Three roller-lever switches report the home position and the two ends of a carriage's travel. One cam under the carriage works them all. Datum: carriage plate's underside, cam's middle; y along the travel.

- The plate has M4 threads at y = ±14, 9.5 deep.
- The rollers are 4.8 in diameter and 3.2 wide, with their middles 30.8 below the plate. They stand on both sides of the cam.
- A free roller's tip lies 5.6 from the cam's middle plane. It must be pressed out to 8, gently, from either direction.
- A limit switch must stay pressed through 15 mm of overrun.
- The deck lies 45 below the plate.
- Speed is up to 120 mm/s, without lubricant.
- 10 a year.

Rollers on both sides call for a symmetrical cam. It is milled from acetal, on which steel rollers run dry.

The cam is 16 mm wide, so each side presses its roller out to 8 mm, a stroke of 2.4 mm. The flanks slope at 30° to the travel and narrow the ends to 6 mm. A free roller therefore clears the cam's end by 2.6 mm and first meets a slope, whichever way the carriage comes.

The full-width part is 40 mm long, far more than the overrun, so a limit switch cannot close again before the carriage stops. With both slopes the cam is 57.3 mm long.

It hangs 34 mm down. That covers the roller's whole width with 1.6 mm to spare and leaves 11 mm over the deck. Two 4.5 mm holes run right through, for M4 screws from below.

The model, in build123d:

```python
"""Switch cam. Its lower end is z = 0; the carriage plate's underside lies on z = CAM_H."""

import math
from build123d import *

CLEAR = {3: 3.4, 4: 4.5, 5: 5.5, 6: 6.6, 8: 9}
CAM_W = 16
CAM_H = 34
CAM_FLAT = 40
CAM_RISE = 5
CAM_RAMP = 30
CAM_SCREW = 14
CAM_L = CAM_FLAT + 2 * CAM_RISE / math.tan(math.radians(CAM_RAMP))

flank = [(CAM_W / 2 - CAM_RISE, -CAM_L / 2), (CAM_W / 2, -CAM_FLAT / 2), (CAM_W / 2, CAM_FLAT / 2), (CAM_W / 2 - CAM_RISE, CAM_L / 2)]
with BuildPart() as cam:
    with BuildSketch():
        Polygon(*flank, *[(-x, -y) for x, y in flank], align=None)
    extrude(amount=CAM_H)
    with GridLocations(0, 2 * CAM_SCREW, 1, 2):
        Hole(CLEAR[4] / 2)

result = cam.part
```
